The drone's front electronics need a rainproof lid. Datum: the deck's top, at the craft's middle; y counts forward.

- A 4 mm foam strip, 6 wide, runs round the deck's edge, to be squeezed to 2.7. It starts at y = 174, 178 out on both sides, steps in to 166 out at y = 284, and crosses the front through (±146, 337) and (±66, 375).
- M4 posts stand at (±158, 190), 30 high, and (±82, 190), 60 high.
- 2.9 mm thread-forming screws come up through the deck at (±76, 354).
- A camera bezel fills the front: 85 wide at its top, 29.5 up, with R20 corners and sides that spread 3 degrees downward.
- Electronics and leads reach 50 up in the middle.

The frame's beams end at y = 288. Ahead of them, screen the frame to about 60 below the deck. Sun, spray and detergent; red; 150 a year.

A vacuum-formed skin would need every screw seat and sealing edge glued in. Moulding gives them in one shot, and ASA keeps its colour in sunlight. The wall is 2.3 mm at the sides, 2.5 in the level roof and 2.1 where the roof slopes down to the front, and the sides have 2 degrees of draft.

The rim stands 2.7 mm above the deck and squeezes the foam. Across the front the foam runs inside the outer wall, so a 1.4 mm rib comes down from the roof to meet it. Ahead of y = 290 a skirt hangs up to 63.5 mm below the deck and clears the beam ends by 2 mm.

Screw wells reach down to the four posts. They are 10.6 mm wide, so that 9 mm sealing washers lie flat. Two slim bosses take the screws from below.

The camera notch leaves 0.3 mm round the bezel. Its sides lean 3 degrees, so the mould's halves can shut along them. A shallow field, 64 x 62, is sunk into the ridge.

The model, in build123d:

```python
"""Nose cover. Here the nose points to -y, so the brief's y is -y, and the deck's top lies at z = DECK_Z (534.52)."""

import functools
import math
from build123d import *

ARM_Z = 500
SIDES = (1, -1)
SHEET = 1.52
BEAM_W = 34
BEAM_H = 66
BEAM_OUT = 175
BEAM_X = BEAM_OUT - BEAM_W / 2
TOP = ARM_Z + BEAM_H / 2
DECK_Z = TOP + SHEET
WALL, DRAFT = 2.3, 2
SMALL_BLEND = 0.8
SHUT_OFF = 3  # notches and steps in a rim lean so far, since the mould's halves shut along them
WELL_D, GASKET_W, GASKET_T = 10.6, 6, 4
RIM_Z, SKIRT_Z, SKIRT_Y = round(DECK_Z + GASKET_T * 2 / 3, 1), 471, 290  # the rim squeezes its foam by a third
NOSE_PLAN = [(178, -174, 9), (178, -320, 25), (134, -398, 25)]
NOSE_SECTION = [(200, 563, 0), (66, 604, 12), (55, 635, 14)]
NOSE_KNEE_Y, NOSE_KNEE, NOSE_SLOPE, NOSE_EDGE = -300, 14, 0.66, 6
NOSE_FIELD, NOSE_FIELD_Y = (64, 62, 0.5), -250  # the sunken field on the ridge
NOSE_CHIN = [(-312, SKIRT_Z), (-410, 497)]
NOSE_POSTS = [((BEAM_X, -190), 30), ((82, -190), 60)]  # place and length of the standoffs
NOSE_DECK = [NOSE_PLAN[0], (178, -282, 6), (146, -337, 12), (66, -375, 12)]
NOSE_SEAL = [NOSE_PLAN[0], (178, -284, 3), (166, -284, 5), *NOSE_DECK[2:]]  # the gasket; in front a rib under the roof bears on it, and meets the sides square
NOSE_BOSSES, SEAL_RIB = [(s * 76, -354) for s in SIDES], 1.4
BEZEL_W = 85
BEZEL_R = 20
BEZEL_Z = (491, 564)
CLEAR = {3: 3.4, 4: 4.5, 5: 5.5, 6: 6.6}
UP, DOWN = (Align.CENTER, Align.CENTER, Align.MIN), (Align.CENTER, Align.CENTER, Align.MAX)
X, Y, Z = Vector(1, 0, 0), Vector(0, 1, 0), Vector(0, 0, 1)


def tan(angle):
    return math.tan(math.radians(angle))


def both_sides(half):
    """A whole outline from its right half."""
    return [*half, *[(-p[0], *p[1:]) for p in reversed(half)]]


def outline(corners, plane=Plane.XY):
    """A face from corners (u, v) or (u, v, radius)."""
    if sum(a[0] * b[1] - a[1] * b[0] for a, b in zip(corners, [*corners[1:], corners[0]])) < 0:
        corners = corners[::-1]
    with BuildSketch(plane) as face:
        Polygon(*[c[:2] for c in corners], align=None)
        for u, v, radius in [c for c in corners if len(c) > 2 and c[2]]:
            fillet(face.vertices().sort_by_distance((u, v, 0))[0], radius)
    return face.sketch.face()


def inset(corners, by):
    """The corners of an outline moved inward, with their radii."""
    turn = math.copysign(1, sum(a[0] * b[1] - a[1] * b[0] for a, b in zip(corners, [*corners[1:], corners[0]])))
    moved = []
    for a, b, c in zip([corners[-1], *corners], corners, [*corners[1:], corners[0]]):
        one, two = (Vector(b[:2]) - Vector(a[:2])).normalized(), (Vector(c[:2]) - Vector(b[:2])).normalized()
        point = Vector(b[:2]) + Z.cross(one + two) * (turn * by / (1 + one.dot(two)))
        radius = b[2] - by * math.copysign(1, turn * one.cross(two).Z) if len(b) > 2 and b[2] else 0
        moved.append((point.X, point.Y, max(radius, 0)))
    return moved


def cored_hole(at, along, d, depth):
    """A moulded hole of that mean diameter, with the draft of its core pin."""
    draft = depth / 2 * tan(0.6)
    return Solid.make_cone(d / 2 + draft, d / 2 - draft, depth, Plane(origin=at, z_dir=along))


def plan_body(plan, wall, top):
    """A cover's drafted sides."""
    return Solid.make_loft([outline(inset(both_sides(plan), wall + (z - RIM_Z) * tan(DRAFT)), Plane.XY.offset(z)).outer_wire() for z in (SKIRT_Z - 10 - wall, top)], True)


def rim_rounded(body, radius):
    """Rounds the edges between a body's roof and its sides."""
    roof = [e for f in body.faces() if f.normal_at().Z > 0.1 for e in f.edges()]
    return body.fillet(radius, [e for f in body.faces() if abs(f.normal_at().Z) < 0.1 for e in f.edges() if any(e.is_same(r) for r in roof)])


def blended(room, feature, radius):
    """The room in a cover less a rib, boss or recess, whose root is rounded."""
    rest = (room - feature).solid()
    return rest.fillet(radius, [e for e in new_edges(room, feature, combined=rest) if e.center().Z > RIM_Z + 1])


@functools.cache
def nose_body(wall):
    """The nose, or the room in it: a ridge between two shoulders that runs level, then down to the front."""
    section = inset(both_sides([(NOSE_SECTION[0][0], 300, 0), *NOSE_SECTION]), wall * 1.1)
    level, knee = NOSE_KNEE_Y + NOSE_KNEE, NOSE_KNEE * NOSE_SLOPE

    def slice_at(y, drop):
        return outline(section, Plane(origin=(0, y, -drop), x_dir=X, z_dir=-Y))

    roof = Solid.extrude(slice_at(level, 0), Y * 130).fuse(
        Solid.make_loft([slice_at(level - 2 * NOSE_KNEE * u, knee * u * u).outer_wire() for u in [k / 8 for k in range(9)]]),
        Solid.extrude(slice_at(NOSE_KNEE_Y - NOSE_KNEE, knee), (Y + Z * NOSE_SLOPE) * -110))
    return rim_rounded((roof & plan_body(NOSE_PLAN, wall, NOSE_SECTION[-1][1] + 5)).solid(), NOSE_EDGE - wall)


def below_rim(chin):
    """All that lies under a cover's rim: the frame's notch, and the slanted edge of the skirt."""
    way, lean = math.copysign(1, chin[0][0]), (RIM_Z - SKIRT_Z) * tan(SHUT_OFF)
    edge = [(way * 100, RIM_Z), (way * SKIRT_Y, RIM_Z), (way * (SKIRT_Y + lean), SKIRT_Z), *chin, (way * 460, chin[-1][1]), (way * 460, 420), (way * 100, 420)]
    return Solid.extrude(outline(edge, Plane.YZ.offset(-230)), X * 460)


def wells(posts, wall):
    """Cups round the cover screws (wall 0: their hollows, with the screw holes)."""
    with BuildPart() as cups:
        for (x, y), length, height in posts:
            with Locations((x, y, DECK_Z + length + WALL - (WALL if wall else 0))):
                Cone(WELL_D / 2 + wall, WELL_D / 2 + wall + height * tan(DRAFT), height, align=UP)
                if not wall:
                    fillet(cups.edges(Select.LAST).filter_by(GeomType.CIRCLE).sort_by(Axis.Z)[0], SMALL_BLEND)
                    Cylinder(CLEAR[4] / 2, WALL, align=DOWN)
    return cups.part


def bezel_outline(play, low):
    top = BEZEL_Z[1] + play
    return both_sides([(BEZEL_W / 2 + play + (top - low) * tan(SHUT_OFF), low), (BEZEL_W / 2 + play, top, BEZEL_R + play)])


def seal_rib():
    """A drafted wall over the middle of the nose gasket; its ends run out through the cover's sides."""
    _, (x, y, _), *front = NOSE_SEAL
    plan, top = both_sides([(x + 20, -100, 0), (x + 20, y, 0), *front]), NOSE_SECTION[-1][1]
    outer, inner = [Solid.make_loft([outline(inset(plan, GASKET_W / 2 + s * (SEAL_RIB / 2 + (z - RIM_Z) * tan(0.6))), Plane.XY.offset(z)).outer_wire() for z in (RIM_Z, top)], True) for s in (-1, 1)]
    return outer - inner


def nose_cover_tools():
    """The nose cover's outside, the room in it, its screw wells and field, and the camera's notch."""
    posts = [((s * x, y), length, 20) for (x, y), length in NOSE_POSTS for s in SIDES]
    with BuildPart() as bosses:
        add(wells(posts, 2))
        with Locations(*[(x, y, DECK_Z) for x, y in NOSE_BOSSES]):
            Cone(2.8, 3.3, 34, align=UP)
        add([cored_hole((x, y, DECK_Z), Z, 2.4, 19) for x, y in NOSE_BOSSES], mode=Mode.SUBTRACT)
    with BuildPart() as hollows:
        add(wells(posts, 0))
        with BuildSketch(Plane.XY.offset(NOSE_SECTION[-1][1] - NOSE_FIELD[2])):
            with Locations((0, NOSE_FIELD_Y)):
                RectangleRounded(*NOSE_FIELD[:2], 4)
        extrude(amount=2 * NOSE_FIELD[2], taper=-30)
    notch = Solid.extrude(outline(bezel_outline(0.3, SKIRT_Z - 5), Plane.XZ.offset(410)), Y * 22)
    return nose_body(0), blended(nose_body(WALL), bosses.part + seal_rib(), SMALL_BLEND), hollows.part, notch


outside, room, hollows, notch = nose_cover_tools()
with BuildPart() as cover:
    add(outside)
    for tool in (room, hollows, notch, below_rim(NOSE_CHIN)):
        add(tool, mode=Mode.SUBTRACT)

result = cover.part
```
